This is the body of an operator's desk, under a welded steel top that carries the controls. Take x from the end at the operator's right, y from its rear toward the operator and z from the two 30 mm wide frame arms that it rests on; they are centred at x 46 and 676 and end at y 264. The top is 734.5 mm wide and 1.5 thick, starts 80 mm high at the rear and falls by 5° to a front edge at y 320, which must overhang the body by at least 45 mm for the knees. The operator leans on that edge with up to 300 N. Control cables drop through a grommet for a 30 mm hole at x 100, y 60. The desk must come off for service; 40 a year.

A shallow box open at the top gives room for the controls and becomes stiff once the desk top is welded on. I fold it from one laser-cut sheet of 1.5 mm DC01, with a flange on each side.

The flanges' upper edges follow the 5° slope, so the top lies on them without packing. The rear one is 78.5 mm high and the front one 55. The floor is 268 mm deep, which leaves 52 mm of overhang.

The front flange is the beam between the arms. With 300 N in the middle of 630 mm, it alone sees 300 x 630 / 4 = 47,300 N mm on 1.5 x 55² / 6 = 756 mm³, or 62 MPa.

Leaning also tries to lift the rear. Two 3.9 mm holes over each arm, at y 60 and 135, take tapping screws; with all the load over one arm, its rear one holds about 60 N. Once the arm rest and the controls are off and the cables and earth wire are undone, these four screws free the desk.

The part in build123d (millimetres):

```python
"""Desk tray."""

from dataclasses import dataclass, replace
from build123d import *

WIDTH = 1380
STEP_X = 642  # where the front steps back behind the desk
CLEARANCE = {2.5: 2.9, 3: 3.4, 3.5: 3.9, 4: 4.5, 5: 5.5, 6: 6.6, 8: 9, 10: 11}
CAP_HEAD = {2.5: 4.5, 3: 5.5, 3.5: 8, 4: 7, 5: 8.5, 6: 10, 8: 13}
Z = Vector(0, 0, 1)
ADD = Mode.ADD
CUT = Mode.SUBTRACT


def grid(xs, ys, zs):
    """Every point with one of these x, y and z; each is a number or several."""
    xs, ys, zs = ([v] if isinstance(v, (int, float)) else v for v in (xs, ys, zs))
    return [(x, y, z) for x in xs for y in ys for z in zs]


def facing(origin, z_dir, x_dir=None):
    return Location(Plane(origin=origin, x_dir=x_dir, z_dir=z_dir))


def point_in(at, point):
    return (at * Pos(*point)).position


def way_in(at, way):
    return point_in(at, way) - at.position


def rod(starts, way, d, length, mode=ADD):
    """A cylinder from one point, or from each of a list."""
    with Locations(*[facing(p, way) for p in (starts if isinstance(starts, list) else [starts])]):
        Cylinder(d / 2, length, align=(Align.CENTER, Align.CENTER, Align.MIN), mode=mode)


def bore(starts, way, d, depth):
    rod(starts, way, d, depth, CUT)


def across(axis, span):
    """The sketch plane square to an axis; its u and v are the other two axes in the order x, y, z."""
    return {"x": Plane.YZ.offset(span[0]), "y": Plane.XZ.offset(-span[1]), "z": Plane.XY.offset(span[0])}[axis]


def prism(axis, outline, span, mode=ADD):
    """An outline of (u, v) or (u, v, corner radius), drawn out along an axis."""
    with BuildSketch(across(axis, span)) as section:
        Polygon(*[corner[:2] for corner in outline], align=None)
        for u, v, radius in (corner for corner in outline if len(corner) == 3):
            fillet(section.vertices().sort_by_distance((u, v, 0))[0], radius)
    extrude(section.sketch, span[1] - span[0], dir=across(axis, span).z_dir, mode=mode)


def folded(axis, line, t, span):
    """Sheet to the left of a line with square corners, bent to an inside radius of one thickness."""
    points = [Vector(*p) for p in line]
    left = [Z.cross(b - a).normalized() for a, b in zip(points, points[1:])]
    near, far = [line[0]], [tuple(points[0] + left[0] * t)[:2]]
    for point, before, after in zip(points[1:], left, left[1:]):
        outside = before.cross(after).Z > 0
        near.append((point.X, point.Y, 2 * t if outside else t))
        far.append((*tuple(point + (before + after) * t)[:2], t if outside else 2 * t))
    prism(axis, [*near, line[-1], tuple(points[-1] + left[-1] * t)[:2], *far[::-1]], span)


def pan(x, y, rim, t):
    """A sheet with its outer face on z = 0 and four flanges that reach z = rim."""
    relief, turn = 2 * t + 0.3, 1 if rim > 0 else -1
    for axis, (a, b), (c, d) in (("x", y, x), ("y", x, y)):
        folded(axis, [(a, rim), (a, 0), (b, 0), (b, rim)][::turn], t, (c + relief, d - relief))


@dataclass
class Screws:
    """Like screws: `heads` lie on the outer face, `way` points out of it, `grip` is the thickness clamped, `sink` the counterbore."""
    d: float
    length: float
    heads: list
    way: Vector
    grip: float
    sink: float = 0
    kind: str = "Cap screw"

    @property
    def piece(self):
        return f"{self.kind} {'' if self.kind == 'Tapping screw' else 'M'}{self.d:g}x{self.length:g}"

    def at_depth(self, depth):
        return [Vector(*head) - self.way * depth for head in self.heads]

    def moved(self, at):
        return replace(self, heads=[point_in(at, head) for head in self.heads], way=way_in(at, self.way))

    def seen_from(self, at):
        return self.moved(at.inverse())


def tapping(heads, way, grip, sink=0):
    return Screws(3.5, 9.5, heads, way, grip, sink, "Tapping screw")


def clear(*sets):
    """Clearance holes and counterbores in the piece that the screws clamp."""
    for s in sets:
        bore(s.at_depth(0), -s.way, CLEARANCE[s.d], s.grip)
        if s.sink:
            bore(s.at_depth(0), -s.way, CAP_HEAD[s.d] + (0.5 if s.d < 4 else 1), s.sink)


MIDDLE_X = 690
DESK_ARM_X = (MIDDLE_X, 1320)
DESK_T, DESK_SLOPE, DESK_OVERHANG = 1.5, 5, 52
DESK_W, DESK_D, DESK_H = WIDTH - STEP_X - 2 - DESK_T, 320, 80
SLOPE_AT = Pos(0, 0, DESK_H) * Rot(-DESK_SLOPE, 0, 0)  # on the desk top, at its rear corner at x 0
DESK_SCREWS = tapping(grid([x - STEP_X - 2 for x in DESK_ARM_X], (60, 135), DESK_T), Z, DESK_T)
DESK_HOLE, DESK_HOLE_D = (100, 60, 0), 30  # the console's cables drop into the cabinet

with BuildPart() as part:
    pan((0, DESK_W), (0, DESK_D - DESK_OVERHANG), DESK_H, DESK_T)
    split(bisect_by=Plane(SLOPE_AT).offset(-DESK_T), keep=Keep.BOTTOM)
    bore(DESK_HOLE, Z, DESK_HOLE_D, DESK_T)
    clear(DESK_SCREWS)

result = part.part
```
